Behind the warm water tank of our incubator there is a narrow space to insulate. Two identical pieces fill it, one behind the other, so at 3,000 cabinets a year we need 6,000.

The tank's back is flat, 593.8 mm wide and 750.8 mm high, with 25 mm corner radii. The steel case stands 21.7 mm behind it. During assembly the case is lowered over the insulated tank 1 mm further forward, then pushed back, and it must not drag the insulation along.

A steel tube of 31.75 mm diameter sticks out of the tank's back. Seen from the front, it is 190 mm left of the tank's centre line and 231.5 mm above its mid-height. The heater's leads climb the rear right corner, with their middle 3.5 mm outside the tank's side face.

The tank runs at up to 50 °C, in rooms of about 20 °C. Heat lost here counts against both warm-up time and temperature hold in a power cut.

As much insulation as possible should go into 21.7 mm, without touching the case on its way down. While it is lowered the space is 20.7 mm, so two layers of 10 mm leave 0.7 mm. Foam sheet can easily be 0.5 mm too thick, and two such layers would fill 21 mm and rub on the case. The sheet must therefore be ordered at 10 mm +0/-1, which keeps the 0.7 mm for glue and weld beads.

At 0.04 W/mK, 20 mm over 0.446 m² passes 0.04 x 0.446 / 0.02 = 0.9 W/K, or 15 W at 37 °C in a 20 °C room. That counts the foam alone. The air behind it and outside the case adds about 0.18 m²K/W to the foam's 0.5, so the loss is nearer 0.446 x 17 / 0.68 = 11 W. A single layer would leave 11.7 mm of air behind it and lose about 0.446 x 17 / 0.52 = 15 W, a third more.

Each piece is die-cut from foam sheet. It is a flat shape with one hole, so one steel-rule die makes all 6,000, and both layers are the same.

The outline follows the tank's back exactly, 593.8 x 750.8 mm with 25 mm corners. It covers the whole warm face, yet leaves the corner beside it free for the heater's leads. The hole is 36.75 mm, 2.5 mm clear around the tube, so the piece slips on without tearing.

The part in FreeCAD (millimetres):

```python
"""Back batt, seen from the front.

The origin is on the tank's centre line, 8.5 mm below its mid-height, so the hole's 240 is 231.5 above mid-height.
"""

import FreeCAD as App
import Part
from FreeCAD import Vector

T = 1.2
CHAMBER_W = 541
CHAMBER_H = 681
COVE = 25
WATER, WATER_TOP = 24, 41
JACKET_W = CHAMBER_W + 2 * WATER + 4 * T
JACKET_LOW, JACKET_TOP = -CHAMBER_H / 2 - WATER - 2 * T, CHAMBER_H / 2 + WATER_TOP + 2 * T
ACCESS = (-190, 240)
ACCESS_D = 31.75
BATT = 25
BACK_BATT = 10

part = Part.makeBox(JACKET_W, JACKET_TOP - JACKET_LOW, BACK_BATT, Vector(-JACKET_W / 2, JACKET_LOW, 0))
corners = [e for e in part.Edges if e.BoundBox.ZLength > BACK_BATT / 2]
part = part.makeFillet(COVE, corners)

access = Part.makeCylinder((ACCESS_D + 5) / 2, 2 * BATT, Vector(*ACCESS, -BATT))
part = part.cut(access)

result = part
Part.show(result)
```
